A floor-standing robot arm is bolted to a low welded stand. This part is the face on which the arm's cast base sits. Datum: the base's centre.

- Base: 343 mm square and open below, with four M16 screws on a 300 mm square. The screws reach 17 mm below the base.
- Two 10 mm dowels at (158, 120) and (−158, −120) mm bring the arm back to its place.
- A connector bay, also open below, is 196 mm wide and reaches x = 248 mm. Dust must not get in.
- Underneath: a square steel tube, 350 mm wide with an 8 mm wall, to be joined for good.
- An M5 earth strap comes down beside the bay at x = 220 mm, y = 100 mm.
- Tipping moment: 6 kN m in a crash.
- 300 a year.

The part has to close the base from below as well as carry it, so it is a plate without an opening: 20 mm mild steel, laser-cut, which welds readily to the tube.

It is 370 mm square. That leaves a 10 mm ledge round the tube for a fillet weld. A tongue 200 mm wide runs out to x = 256 mm and shuts the connector bay.

The M16 threads go right through, inside the tube. In a crash each screw sees about 6,000 / (2 × 0.3) = 10 kN. Over 17 mm of thread, with some 590 mm² in shear, that is 17 MPa. Tightening loads the threads more. At 120 N m a screw pulls about 120 / (0.2 × 0.016) = 38 kN, well above the crash load, and the threads see 64 MPa; mild steel yields in shear at about 135 MPa. So 120 N m is the limit to work to: the full torque of a class 12.9 screw, some 130 kN, would bring 220 MPa and could strip the plate.

Welding pulls the plate, so threads and dowel holes are finished afterwards. The dowel holes are reamed through. The M5 earth thread sits in the tongue's edge, at mid thickness, straight below the strap.

The part in CadQuery (millimetres):

```python
"""Riser top. It shuts the base from below, and its tongue the connector bay."""

import math
import cadquery as cq

POINT = 140

RISER = 370
RISER_CORNER = 20
RISER_TOP = 20
BASE_BOLT = 16
BASE_DOWEL, BASE_DOWELS = 10, [(158, 120), (-158, -120)]
BAY_BACK = -256
BAY_WIDTH = 196
STRAP_AT = (-220, 40)
TONGUE, RISER_EARTH = BAY_WIDTH / 2 + 2, (-STRAP_AT[0], RISER_TOP / 2)

edge = RISER / 2

# The plate with its tongue
result = (
    cq.Workplane("XY")
    .polyline([
        (-BAY_BACK, -TONGUE), (-BAY_BACK, TONGUE), (edge, TONGUE), (edge, edge),
        (-edge, edge), (-edge, -edge), (edge, -edge), (edge, -TONGUE),
    ])
    .close()
    .extrude(RISER_TOP)
    .edges("|Z")
    .fillet(RISER_CORNER)
)

# Base bolts and dowels
result = (
    result.faces(">Z")
    .workplane(origin=(0, 0, 0))
    .rarray(300, 300, 2, 2)
    .hole(BASE_BOLT)
    .pushPoints(BASE_DOWELS)
    .hole(BASE_DOWEL)
)

# Earth screw
size, depth, pitch, runout = 5, 10, 0.8, 3
drill = (size - pitch) / 2
drill_depth = depth + runout * pitch  # The drill goes runout pitches deeper than the tap.
tip = drill_depth + drill / math.tan(math.radians(POINT / 2))

earth_screw = (
    cq.Workplane("XY", origin=(RISER_EARTH[0], TONGUE, RISER_EARTH[1]))
    .polyline([
        (0, 0), (size / 2, 0), (size / 2, -depth),
        (drill, -depth), (drill, -drill_depth), (0, -tip),
    ])
    .close()
    .revolve(360, (0, 0, 0), (0, 1, 0))
)

result = result.cut(earth_screw)
```
